- Job: close the underside of a swivel unit round its turning shaft and keep water out (IP67).
- All heights run up from the mounting face, on the shaft's axis. Nothing may stand below that face.
- Housing: a seat of 44 mm, 2.6 mm deep; then a bore of 31.4 mm up to 3.9 mm; then 30 mm. The seat's floor has three M2.5 threads, 4.8 mm deep, evenly spaced on a 36.5 mm circle.
- Above: the outer ring of a ball bearing, 30 mm outside, its underside at 4.8 mm. It is held already and needs no push.
- Shaft: 16.99 mm, ground, ending at 0.3 mm. It swings through half a turn.
- A circlip on the shaft sweeps 24 mm across, with its underside at 3.5 mm. Under load the shaft can sink by 0.2 mm.
- 1,500 needed each year.

There is 3.5 mm between the mounting face and the circlip, and a shaft seal has to fit in it. A lip seal is too tall, and the shaft only swings, so an O-ring of 1.5 mm cord will do. Its groove is 19.5 mm across and 1.85 mm wide, which squeezes the cord by 16%.

The floor is 2.9 mm thick and starts 0.2 mm inside the mounting face. That leaves 0.4 mm under the circlip, or 0.2 mm when the shaft sinks.

The 43.92 mm rim centres the cover in the housing's seat. A 29.8 mm spigot forms the inner wall for a second O-ring in the housing's 31.4 mm bore. It ends 0.1 mm short of the bearing, and its 27 mm inside clears the circlip. Three countersunk M2.5 screws keep their heads below the face.

All the round faces are turned from 6061-T6 in one chucking, then black anodised.

CAD program (OpenSCAD, mm):

```openscad
// Bottom cover.

$fn = 96;

eps = 0.01;

HOLE_CHAMFER = 0.3;
LOW_BEARING_D = 17;
LOW_BEARING_Z = 4.8;
COATED_PLAY = 0.08;
SMALL_CHAMFER = 0.2;
BOTTOM_Z = 0.2;
BOTTOM_T = 2.9;  // the floor stays clear of the circlip when the shaft is pushed down
BOTTOM_RIM_D = 27;
BOTTOM_BORE_D = 17.2;
BOTTOM_GROOVE_D = 19.5;
BOTTOM_GROOVE_W = 1.85;  // squeezes the shaft seal's 1.5 cord by 16%
BOTTOM_SEAT_D = 44;
BOTTOM_SEAT_DEPTH = 2.6;
BOTTOM_SPIGOT_D = 29.8;
BOTTOM_SPIGOT_TOP = LOW_BEARING_Z - 0.1;
BOTTOM_PCD = 36.5;
BOTTOM_SCREWS = 3;
BOTTOM_SINK_D = 5.8;
COVER_HOLE_D = 2.7;

// The half section of a round piece, from corners [diameter, z].
module half_section(outline) {
    polygon([for (p = outline) [p[0] / 2, p[1]]]);
}

// The half section of a groove that starts at z.
module groove(d, root_d, z, width) {
    half_section([[root_d, z], [d, z], [d, z + width], [root_d, z + width]]);
}

// From the outer face round the flange to the spigot's end.
function bottom_cover_outline() =
    let (d = BOTTOM_SEAT_D - COATED_PLAY)
    [
        [d - 2 * SMALL_CHAMFER, BOTTOM_Z],
        [d, BOTTOM_Z + SMALL_CHAMFER],
        [d, BOTTOM_SEAT_DEPTH - SMALL_CHAMFER],
        [d - 2 * SMALL_CHAMFER, BOTTOM_SEAT_DEPTH],
        [BOTTOM_SPIGOT_D, BOTTOM_SEAT_DEPTH],
        [BOTTOM_SPIGOT_D, BOTTOM_SPIGOT_TOP - HOLE_CHAMFER],
        [BOTTOM_SPIGOT_D - 2 * HOLE_CHAMFER, BOTTOM_SPIGOT_TOP]
    ];

floor_z = BOTTOM_Z + BOTTOM_T;

module cup() {
    half_section(concat(
        [[BOTTOM_BORE_D, BOTTOM_Z]],
        bottom_cover_outline(),
        [
            [BOTTOM_RIM_D, BOTTOM_SPIGOT_TOP],
            [BOTTOM_RIM_D, floor_z],
            [BOTTOM_BORE_D, floor_z]
        ]
    ));
}

module seal_groove() {
    groove(BOTTOM_GROOVE_D, LOW_BEARING_D,
           BOTTOM_Z + (BOTTOM_T - BOTTOM_GROOVE_W) / 2, BOTTOM_GROOVE_W);
}

// A screw hole with a 90 degree countersink, open downwards at z = 0.
module countersunk_hole() {
    translate([0, 0, -eps]) {
        cylinder(d = COVER_HOLE_D, h = BOTTOM_SEAT_DEPTH + eps);
        cylinder(r1 = BOTTOM_SINK_D / 2 + eps, r2 = COVER_HOLE_D / 2,
                 h = (BOTTOM_SINK_D - COVER_HOLE_D) / 2 + eps);
    }
}

difference() {
    rotate_extrude() difference() {
        cup();
        seal_groove();
    }
    for (i = [0 : BOTTOM_SCREWS - 1])
        rotate([0, 0, 90 + i * 360 / BOTTOM_SCREWS])
            translate([BOTTOM_PCD / 2, 0, BOTTOM_Z])
                countersunk_hole();
}
```
